Design the cover on the palm side of a robot's left hand. Origin: the middle of the wrist axis, x across the hand, y out of the palm, z toward the forearm.

The hand's back ends in a rim at y = 10. The rim spans x = -38 to 38 at z = 0, -44 to 57 at z = -40, and -46 to 47 at z = -60; the finger edge is lowest near x = -8, z = -85. It has two posts for 2.2 mm tapping screws, at (7, -65) and (36, -24).

Five finger servos lie on adhesive tape in pockets, flush with the rim, at x = -28, -14, 0, 14 and 28, from z = -55.5 to -32.5. They must not lift out. Their 13 mm wire drums stand up to y = 14, at z = -38.5 for the first and -49.5 for the others. A flat hub on the wrist side reaches y = 18.

The wrist's fork needs ±26 mm above z = 8. Fingers press a cup on with 10 N. Quantity: 100.

The cover is a shallow dish, 11 mm deep with a 2 mm wall. Its inside is then at about y = 19, 1 mm above the hub, which is the tallest thing under it.

The servos decide the inside. Thin ribs come down to 0.3 mm above their cases: one across four servos at z = -41, and a short one for the first servo at z = -51, because its drum sits at the other end. They keep the servos in without pressing on them, and miss the drums.

Two 8 mm posts meet those of the hand's back. The screw heads sink into 4.8 mm bores and seat 3 mm above the joint, so a cup touches no metal.

At the wrist the outline follows a 23 mm radius round the axis, and a 54 mm wide opening clears the fork.

Ribs, posts and a free-form rim come out of sintered PA12 without a tool, which suits 100 a year. Sanding and paint give the surface.

CAD program (FreeCAD, mm):

```python
"""Palm left."""

import math
import FreeCAD as App
import Part
from FreeCAD import Vector

SMALL = (40, 20, 38, 10, [(18, 6.5)])
HORN_H = 4
FORK_T = 3
PRINT_PLAY = 0.3
WRIST_ROUND = 23
PALM_Y, PALM_H, HAND_WALL = 10, 11, 2
HAND = [(z, x0, x1, PALM_H, widest) for z, x0, x1, widest in [
    (-90, -47, 61, 6), (-60, -46, 62, 8), (-40, -44, 57, 6), (-15, -40, 44, 2), (0, -38, 38, 0), (26, -35, 35, 0)]]
HAND_EDGE = [(-60, 40), (80, 40), (80, -28), (39, -68, 60), (4, -87, 60), (-60, -79)]
FINGERS = {"thumb": (-42, -22, -59, -28), "index": (-31, -83, -9, -14), "middle": (-3, -85, 18, 0), "ring": (25, -76, 31, 14), "little": (48, -59, 42, 28)}
MICRO_Z = -44
PALM_SCREWS = [(7, -65), (36, -24)]
CLEAR = {2.2: 2.5, 2.9: 3.2, 3: 3.4, 4: 4.5, 5: 5.5, 6: 6.6}  # holes for screws


def sin(a):
    return math.sin(math.radians(a))


def cos(a):
    return math.cos(math.radians(a))


def tan(a):
    return math.tan(math.radians(a))


def rounded(corners, inset=0.0):
    """Lines and arcs through corners (x, y, radius), moved to the right of their way by inset."""
    spots = [Vector(c[0], c[1], 0) for c in corners]
    count, edges, stations = len(spots), [], []
    for k in range(count):
        come = (spots[k] - spots[k - 1]).normalize()
        go = (spots[(k + 1) % count] - spots[k]).normalize()
        turn = math.atan2(come.cross(go).z, come.dot(go))
        right = Vector(come.y + go.y, -come.x - go.x, 0).normalize()
        spot = spots[k] + right * (inset / math.cos(turn / 2))
        r = max(corners[k][2] + inset * math.copysign(1, turn), 0.5) if len(corners[k]) > 2 else 0
        reach, sag = r * math.tan(abs(turn) / 2), r / math.cos(turn / 2) - r
        stations.append((spot - come * reach, spot - right * math.copysign(sag, turn), spot + go * reach))
    for k, (start, middle, end) in enumerate(stations):
        if (end - start).Length > 1e-6:
            edges.append(Part.Arc(start, middle, end).toShape())
        following = stations[(k + 1) % count][0]
        if (following - end).Length > 1e-6:
            edges.append(Part.LineSegment(end, following).toShape())
    return edges


def outline(corners, inset=0.0):
    """A face with rounded corners. Listed clockwise, inset makes it smaller."""
    return Part.Face(Part.Wire(rounded(corners, inset)))


def smooth_curve(spots, first, last):
    """A cubic spline through spots at the parameters 0, 1, 2..., with the given derivatives at its ends."""
    n = len(spots) - 1
    ways = [first] + [Vector(0, 0, 0)] * (n - 1) + [last]
    for _ in range(40):
        for k in range(1, n):
            ways[k] = ((spots[k + 1] - spots[k - 1]) * 3 - ways[k - 1] - ways[k + 1]) * 0.25
    poles = [spots[0], spots[0] + first * (1 / 3)]
    poles += [spots[k] * 2 - spots[k + 1] + (ways[k] * 2 + ways[k + 1]) * (1 / 3) for k in range(1, n)]
    poles += [spots[n] - last * (1 / 3), spots[n]]
    curve = Part.BSplineCurve()
    curve.buildFromPolesMultsKnots(poles, [4] + [1] * (n - 1) + [4], [float(k) for k in range(n + 1)], False, 3)
    return curve


def section(row, past=0.0):
    """Half an outline from a row (z, x0, x1, half width, widest x), closed by a line, which reaches past y = 0."""
    z, x0, x1, half, widest = row
    fine = []
    for k in range(401):
        c, s = cos(k * 0.45), sin(k * 0.45) if 0 < k < 400 else 0
        end = x0 if c > 0 else x1
        fine.append(Vector(widest + (end - widest) * math.sqrt(abs(c)), (half + past) * math.sqrt(s) - past, z))
    run = [0.0]
    for a, b in zip(fine, fine[1:]):
        run.append(run[-1] + (b - a).Length)
    step = run[-1] / 14
    spots = [fine[0]]
    for k in range(1, 14):
        s = step * k
        i = next(j for j in range(400) if run[j + 1] > s)
        spots.append(fine[i] + (fine[i + 1] - fine[i]) * ((s - run[i]) / (run[i + 1] - run[i])))
    spots.append(fine[-1])
    curve = smooth_curve(spots, Vector(0, step, 0), Vector(0, -step, 0))
    return Part.Wire([curve.toShape(), Part.LineSegment(spots[-1], spots[0]).toShape()])


def even(rows, count):
    """Rows at even steps, on curves that pass through the given ones and never overshoot them."""
    steps = [math.hypot(b[0] - a[0], max(abs(v - u) for u, v in zip(a[1:4], b[1:4]))) for a, b in zip(rows, rows[1:])]
    rates = [[(v - u) / h for u, v in zip(a, b)] for a, b, h in zip(rows, rows[1:], steps)]
    slopes = [rates[0], *([2 * p * q / (p + q) if p * q > 0 else 0 for p, q in zip(a, b)] for a, b in zip(rates, rates[1:])), rates[-1]]
    out = []
    for i in range(count):
        s, k = i * sum(steps) / (count - 1), 0
        while k < len(steps) - 1 and s > steps[k]:
            s, k = s - steps[k], k + 1
        t, h = s / steps[k], steps[k]
        out.append(tuple((1 + 2 * t) * (1 - t) ** 2 * a + t * (1 - t) ** 2 * h * p + t * t * (3 - 2 * t) * b + t * t * (t - 1) * h * q
                         for a, b, p, q in zip(rows[k], rows[k + 1], slopes[k], slopes[k + 1])))
    return out


def thinner(rows, wall):
    """The rows of the room that a wall leaves inside a body."""
    out = []
    for k, row in enumerate(rows):
        a, b = rows[max(k - 1, 0)], rows[min(k + 1, len(rows) - 1)]
        grow = [wall * math.hypot(1, (b[i] - a[i]) / (b[0] - a[0])) for i in (1, 2, 3)]
        out.append((row[0], row[1] + grow[0], row[2] - grow[1], row[3] - grow[2], *row[4:]))
    return out


def body(rows, wall=0.0, count=12):
    """A smooth solid through rows that rise along z; with wall, the room inside it, open at both ends."""
    rows = thinner(rows, wall)
    if wall:
        rows[0] = (rows[0][0] - 1, *rows[0][1:])
        rows[-1] = (rows[-1][0] + 1, *rows[-1][1:])
    return Part.makeLoft([section(row, 1 if wall else 0) for row in even(rows, count)], True, False, False, 8)


def across(face, y0, y1):
    """A side view (x, z), drawn out from y0 to y1."""
    face = face.rotated(Vector(0, 0, 0), Vector(1, 0, 0), 90)
    return face.translated(Vector(0, y0, 0)).extrude(Vector(0, y1 - y0, 0))


def block(x0, x1, y0, y1, z0, z1):
    return Part.makeBox(x1 - x0, y1 - y0, z1 - z0, Vector(x0, y0, z0))


def peg(spot, way, d, length):
    return Part.makeCylinder(d / 2, length, Vector(*spot), Vector(*way))


def along_x(face, x0, x1):
    """An end view (y, z), drawn out from x0 to x1."""
    face = face.rotated(Vector(0, 0, 0), Vector(1, 1, 1), 120)
    return face.translated(Vector(x0, 0, 0)).extrude(Vector(x1 - x0, 0, 0))


def hand_body(wall):
    part = body(HAND, wall, count=10).translated(Vector(0, PALM_Y, 0))
    part = part.common(across(outline(HAND_EDGE, wall), -40, 40))
    r = WRIST_ROUND - wall
    return part.common(along_x(outline(barrel_side(r)), -70, 90))


def barrel_side(r):
    """The hand seen along the wrist axis: round at its root, free below."""
    corner = r * tan(40)
    foot = r * cos(10) + (100 + r * sin(10)) * tan(10)
    return [(-foot, -100), (-corner, r, r - 0.3), (corner, r, r - 0.3), (foot, -100)]


WRIST_OPENING = (SMALL[2] / 2 + HORN_H + FORK_T + 1, 8)  # half width, and height above the axis


def make_palm_left():
    """Closes the hand, and keeps the finger servos in their pockets."""
    thumb, last, over = FINGERS["thumb"][3], FINGERS["little"][3], PALM_Y + PRINT_PLAY
    part = hand_body(0).cut(hand_body(HAND_WALL))
    pads = [block(thumb + 10, last + 4, over, 30, MICRO_Z + 2, MICRO_Z + 4), block(thumb - 4, thumb + 4, over, 30, MICRO_Z - 8, MICRO_Z - 6)]
    pads += [peg((x, PALM_Y, z), (0, 1, 0), 8, 20) for x, z in PALM_SCREWS]
    part = part.fuse(hand_body(HAND_WALL / 2).common(Part.makeCompound(pads))).removeSplitter()
    part = part.cut(block(-WRIST_OPENING[0], WRIST_OPENING[0], -30, 30, WRIST_OPENING[1], 30))
    for x, z in PALM_SCREWS:
        part = part.cut(peg((x, PALM_Y, z), (0, 1, 0), CLEAR[2.2], 20))
        part = part.cut(peg((x, PALM_Y + 3, z), (0, 1, 0), 4.8, 20))
    return part.removeSplitter()


result = make_palm_left()
Part.show(result)
```
